A robot's hollow wrist is rolled by this ring gear. Measure backward from the front end of the flange bore that carries it.

The bore is 105 mm across and 13 mm long. Round it the flange has a boss 114 mm across, which ends level with the bore at 13 mm. The driving pinion has 17 teeth, module 1.5, 20 degrees, and its teeth lie from 14 to 24 mm. Its axis is 67.5 mm from the wrist's. Another gear turns from 26 mm on, and a sleeve 96 mm across turns inside.

Peak torque is 80 Nm, speed up to 415 degrees/s, in grease. Play must be small, as it shows at the tool. Our shop cannot grind tooth flanks. 200 a year.

Centres of 67.5 mm with a 17-tooth pinion call for 73 teeth. They cannot be cut on the flange itself, because its boss starts 1 mm from them and would stop the hob. So the gear is a ring of its own with a plain hub.

The hub is 105.08 mm across, just below the tooth roots, so the hob passes over it. It is pressed into the flange. Two cross holes for 4 mm spring pins back up the press: if it slipped, each pin would carry 80 / 0.0525 / 2 = 760 N.

The 97 mm bore clears the sleeve by 0.5 mm all round and leaves 4.4 mm under the teeth. These are 10 mm wide. At 1,460 N of tooth load they see roughly 230 MPa at the root, which tempered steel would carry. But the flanks see roughly 1,260 MPa at the pitch point, which asks for case-hardened 16MnCr5.

The ring is turned from tube. Its flanks are thinned by only 0.015 mm, to keep play low. Hobbing alone cannot hold that: hardening can pull so thin a ring 0.05 mm out on the radius, which takes 2 x 0.05 x tan 20° = 0.036 mm of play, and the mesh would bind. So the flanks are hobbed with 0.1 mm left on each. The hub is ground after hardening, and a gear grinder outside our shop then grinds the flanks to size, true to the hub.

The part in CadQuery (millimetres):

```python
"""Roll gear. Z points forward, and the front end of the flange bore lies at Z = -75."""

import math
import cadquery as cq


def cos(degrees):
    return math.cos(math.radians(degrees))


def sin(degrees):
    return math.sin(math.radians(degrees))


def polar(radius, angle):
    return (radius * cos(angle), radius * sin(angle))


PRESS = 0.04
MODULE, TEETH, WIDTH = 1.5, 73, 10
WRIST_BACKLASH = 0.015
GEAR_BACK = -99
ROLL_HUB = 52.5
ROLL_BOSS = 57
ROLL_PIN_AT = -83


def tip_radius(module, teeth):
    return module * (teeth + 2) / 2


def spur_outline(plane, module, teeth, backlash):
    """A 20 degree involute spur gear with a tooth on +X."""
    pitch = module * teeth / 2
    base, root, tip = pitch * cos(20), pitch - 1.25 * module, pitch + module

    def involute(radius):
        return math.degrees(math.tan(math.acos(base / radius)) - math.acos(base / radius))

    def half(radius):
        return 90 / teeth - math.degrees(backlash / 2 / pitch) + involute(pitch) - involute(radius)

    radii = [root + (tip - root) * (step / 5) ** 1.5 for step in range(6)]
    sketch = plane.moveTo(*polar(root, -half(root)))
    for k in range(teeth):
        middle = 360 * k / teeth
        rising = [polar(radius, middle - half(radius)) for radius in radii]
        falling = [polar(radius, middle + half(radius)) for radius in reversed(radii)]
        if k:
            sketch = sketch.lineTo(*rising[0])
        sketch = (
            sketch.spline(rising[1:], includeCurrent=True)
            .lineTo(*falling[0])
            .spline(falling[1:], includeCurrent=True)
        )
    return sketch.close()


rim = tip_radius(MODULE, TEETH) - 2.25 * MODULE - 0.1
bore, hub = 48.5, ROLL_HUB + PRESS
front = -75

# A turned blank with teeth on its largest diameter.
blank = (
    cq.Workplane("XZ")
    .polyline([
        (bore + 0.5, GEAR_BACK),
        (rim, GEAR_BACK),
        (rim, GEAR_BACK + WIDTH),
        (hub, GEAR_BACK + WIDTH),
        (hub, front - 0.8),
        (hub - 0.8, front),
        (bore + 0.5, front),
        (bore, front - 0.5),
        (bore, GEAR_BACK + 0.5),
    ])
    .close()
    .revolve(360, (0, 0, 0), (0, 1, 0))
)
toothed = (
    spur_outline(cq.Workplane("XY", origin=(0, 0, GEAR_BACK)), MODULE, TEETH, WRIST_BACKLASH)
    .moveTo(0, 0)
    .circle(rim)
    .extrude(WIDTH)
)
gear = blank.union(toothed)

# Pin holes, each through one side of the hub
for angle in (22.5, 202.5):
    plane = cq.Plane(
        origin=(*polar(ROLL_BOSS, angle), ROLL_PIN_AT),
        xDir=(0, 0, 1),
        normal=(*polar(1, angle), 0),
    )
    gear = gear.cut(cq.Workplane(plane).circle(4 / 2).extrude(-10))

result = gear
```
